Boarding passengers on a real bus are guided by yellow rails just inside the front door. Our 1:76 model shows two, so we need 24,000 a year.

The datum is the saloon floor's top at the middle of the rail. The rail stands across the bus in a slot 2.8 mm wide, cut right through the 1 mm ABS floor. An ABS plate closes the slot below. The slot starts 4.9 mm inboard of the datum and is open at its outboard end, where the door glass stands 5.1 mm away.

The rail should be 8 to 11 mm high and look as slender as it can. It sees no load after assembly, but tweezers must be able to set it upright. No painting.

Two thin legs in two small holes would be slow to set and easy to tilt. I join them with a flat sole, 9.6 x 2.6 mm and 1.2 mm thick, which lies in the slot with 0.1 mm of play along each side. It is cemented to the plate below and stands 0.2 mm above the floor.

The rail is a hoop of 1.0 mm round rod, the thinnest that still fills, with its legs 7 mm apart and its top 9.5 mm above the floor. The bends have a radius of 1.2 mm at the rod's middle.

Yellow ABS needs no paint and cements to the plate. The whole frame is symmetrical about one plane, so the tool parts there and needs no slides. Plastic enters at the end of the sole, which feeds both legs. That gate is pared flush, because the door glass is only 0.3 mm away.

The part in FreeCAD (millimetres):

```python
"""Entrance rail."""

import math

import FreeCAD as App
import Part
from FreeCAD import Vector

SHEET = 1  # wall of the ABS mouldings
ROD = 1
BEND = 1.2
SOLE, SOLE_T = 1.3, 1.2  # rails stand on flat soles, which reach so far beyond the rods' middles and lie in slots of the floor
ENTRANCE_RAIL = (7, 9)


def rail_sole(span):
    length = span + 2 * SOLE
    return Part.makeBox(length, 2 * SOLE, SOLE_T, Vector(-length / 2, -SOLE, -SHEET))


def hoop(width, height, foot):
    """A round rail in the XZ plane."""
    u = width / 2
    k = BEND * (1 - math.sqrt(0.5))
    path = Part.Wire([
        Part.LineSegment(Vector(-u, 0, foot), Vector(-u, 0, height - BEND)).toShape(),
        Part.Arc(
            Vector(-u, 0, height - BEND),
            Vector(-u + k, 0, height - k),
            Vector(-u + BEND, 0, height),
        ).toShape(),
        Part.LineSegment(Vector(-u + BEND, 0, height), Vector(u - BEND, 0, height)).toShape(),
        Part.Arc(
            Vector(u - BEND, 0, height),
            Vector(u - k, 0, height - k),
            Vector(u, 0, height - BEND),
        ).toShape(),
        Part.LineSegment(Vector(u, 0, height - BEND), Vector(u, 0, foot)).toShape(),
    ])
    profile = Part.Wire(Part.makeCircle(ROD / 2, Vector(-u, 0, foot)))
    return path.makePipeShell([profile], True, False)


result = hoop(*ENTRANCE_RAIL, 0).fuse(rail_sole(ENTRANCE_RAIL[0])).removeSplitter()
Part.show(result)
```
